The scanner mast of a tilling robot stands on a hollow, tapered base of 3 mm folded steel, open below. We need the part that ties this base to the deck.

Datum: the base's middle, on the deck's upper face. Inside, the base measures 222 x 144 mm at the deck and narrows evenly to 146 x 102 mm at a height of 127 mm. The deck and the angles under it are 4.5 mm thick together, with 6.6 mm holes at (±85, ±48) mm. They can be reached from below, but nobody can reach inside the base once it stands. Cables come up through a 30 mm hole in the middle, whose grommet is 35 mm across.

Crop wire may catch the mast's top, 680 mm above the deck, with 300 N from any side. One per machine, 200 a year.

Since nobody can reach inside, the threads must already be there. So the sole is a flat plate with four tapped M6 holes, welded into the base's foot, and bolts come up from below.

The pull of 300 N at 680 mm makes 204 N m. Across the shorter bolt spacing of 96 mm that is about 1.1 kN on each of two bolts, a tenth of what an M6 of class 8.8 bears. A thickness of 6 mm gives a thread as deep as the bolt is thick.

The outline is 218.4 x 142 mm, the base's inside size 6 mm up. The plate's upper edge meets the sloping walls, and the gap of 1 to 1.8 mm below takes the weld.

A window of 130 x 90 mm clears grommet and cables and saves weight. It leaves a frame 26 mm wide at its narrowest. Mild steel S235 welds easily to the base, and laser cutting makes outline, window and holes in one go.

CAD program (CadQuery, mm):

```python
"""Mast sole."""

import cadquery as cq

BASE_TOP = (146, 102)
BASE_FOOT = (222, 144)
BASE_HEIGHT = 127
BASE_SCREWS = (170, 96)
MAST_PLATE = 6


def window(w, h, r):
    return cq.Workplane("XY").rect(w, h).extrude(MAST_PLATE).edges("|Z").fillet(r)


size = [foot - (foot - top) * MAST_PLATE / BASE_HEIGHT for foot, top in zip(BASE_FOOT, BASE_TOP)]
sole = (
    window(*size, 3)
    .cut(window(130, 90, 15))
    .faces(">Z")
    .workplane(origin=(0, 0, 0))
    .rarray(*BASE_SCREWS, 2, 2)
    .hole(6)
)

result = sole
```
